Close the top of a 400 V switchboard cabinet that holds the main breaker: its side sheets stand 696 mm apart inside, it is 600 mm deep, and bare busbars run 120 mm below. Warm air must get out, nothing thicker than 5 mm may fall in, and a bundle of control cables needs a 40 mm grommet hole at 305 mm to the right of the middle and 555 mm back from the front. The cabinet stands inside a weatherproof kiosk, and 200 are built a year.

Since the kiosk's roof keeps off the rain, the top can be a flat sheet with open slots. It is 1.5 mm S235, laser-cut, with a 25 mm flange folded down at each side. The flanges lie against the cabinet's sides and are welded there, so the top also braces the cabinet. The front and rear edges stay unfolded, each 7 mm short of the cabinet's depth to clear the bends of its frame. Those two gaps miss the 5 mm limit, and a strip must close each of them.

Sixteen slots of 200 x 4 mm let the warm air out. Their width stops a 5 mm object, and two rows of eight give 12,800 mm² of opening. The slots end 230 mm from the middle, so the 40 mm grommet hole in the rear right corner has whole sheet round it. The piece is painted with its cabinet.

The model, in build123d:

```python
"""LV incomer top."""

import math
from build123d import *

def row(count, pitch, middle=0):
    return [middle + (k - (count - 1) / 2) * pitch for k in range(count)]


def grid(us, vs):
    return [(u, v) for u in us for v in vs]


UP = (0, 0, 1)
RIGHT = (1, 0, 0)
IN = (0, 1, 0)
CUT = Mode.SUBTRACT
SHEET, BEND_R = 2, 4  # one inside radius for all panel work
BEND_CLEAR = SHEET + BEND_R + 1
LV_W = 700
LV_D = 600
GROMMET_HOLE = 40
CAB_FLANGE = 25
CAB_T = 1.5
TOP_GROMMET = (305, 555)


def point(axis, u, v, level):
    return Vector({"X": (level, u, v), "Y": (u, level, v), "Z": (u, v, level)}[axis])


def rect(u0, u1, v0, v1, radius=0):
    return [(u0, v0, radius), (u1, v0, radius), (u1, v1, radius), (u0, v1, radius)]


def centred(at, wide, high, radius=0):
    return rect(at[0] - wide / 2, at[0] + wide / 2, at[1] - high / 2, at[1] + high / 2, radius)


def seat(x, y, z, way=UP):
    """The place of a round piece whose own z points along way."""
    return Location(Plane((x, y, z), x_dir=IN if abs(way[0]) > 0.9 else RIGHT, z_dir=way))


def outline(axis, corners, level):
    """A closed sketch; a third number rounds that corner."""
    spots, ends, edges = [point(axis, c[0], c[1], level) for c in corners], [], []
    for k, (corner, p) in enumerate(zip(corners, spots)):
        radius = corner[2] if len(corner) > 2 else 0
        back, on = (spots[k - 1] - p).normalized(), (spots[(k + 1) % len(spots)] - p).normalized()
        half = math.radians(back.get_angle(on)) / 2
        ends.append((p + back * (radius / math.tan(half)), p + on * (radius / math.tan(half))))
        if radius:
            edges.append(Edge.make_three_point_arc(ends[k][0], p + (back + on).normalized() * (radius / math.sin(half) - radius), ends[k][1]))
    edges += [Edge.make_line(a[1], b[0]) for a, b in zip(ends, ends[1:] + ends[:1]) if (a[1] - b[0]).length > 1e-6]
    return Face(Wire.combine(edges)[0])


def prisms(axis, outlines, start, end, mode=Mode.ADD):
    extrude([outline(axis, corners, min(start, end)) for corners in outlines], amount=abs(end - start), dir=point(axis, 0, 0, 1), mode=mode)


def prism(axis, corners, start, end, mode=Mode.ADD):
    prisms(axis, [corners], start, end, mode)


def bosses(axis, centres, d, start, end, mode=Mode.ADD):
    with Locations(*[seat(*point(axis, u, v, (start + end) / 2), tuple(point(axis, 0, 0, 1))) for u, v in centres]):
        Cylinder(d / 2, abs(end - start), mode=mode)


def holes(axis, centres, d, start, end):
    bosses(axis, centres, d, start, end, CUT)


def fold(axis, path, t, start, end, radius=None):
    """Bent sheet or bar, t thick to the left of path; a third number gives that bend an inside radius of its own."""
    usual = radius or max(BEND_R, t + 2 * (t >= 6))
    ways = [(Vector(b[:2]) - Vector(a[:2])).normalized() for a, b in zip(path, path[1:])]
    face, back = [], []
    for p, a, b in zip(path, ways[:1] + ways, ways + ways[-1:]):
        radius = p[2] if len(p) > 2 else usual
        turn, mitre = a.cross(b).Z, Vector(-a.Y - b.Y, a.X + b.X) * (t / (1 + a.dot(b)))
        radii = (0, 0) if abs(turn) < 1e-9 else (radius + t, radius) if turn > 0 else (radius, radius + t)
        face.append((*p[:2], radii[0]))
        back.append((p[0] + mitre.X, p[1] + mitre.Y, radii[1]))
    prism(axis, face + back[::-1], start, end)


def shelf(wide, y0, y1, t, way=-1, flange=CAB_FLANGE):
    """Spans between the sides, its outer face at z = 0, with a flange down (or up) on each."""
    x = way * (wide / 2 - SHEET)
    fold("Y", [(-x, way * flange), (-x, 0), (x, 0), (x, way * flange)], t, y0, y1)


def lv_top():
    shelf(LV_W, BEND_CLEAR, LV_D - BEND_CLEAR, CAB_T)
    prisms("Z", [centred(at, 200, 4) for at in grid(row(2, 260), row(8, 60, LV_D / 2))], -CAB_T, 0, CUT)


with BuildPart() as piece:
    lv_top()
    holes("Z", [TOP_GROMMET], GROMMET_HOLE, -CAB_T, 0)

result = piece.part
```
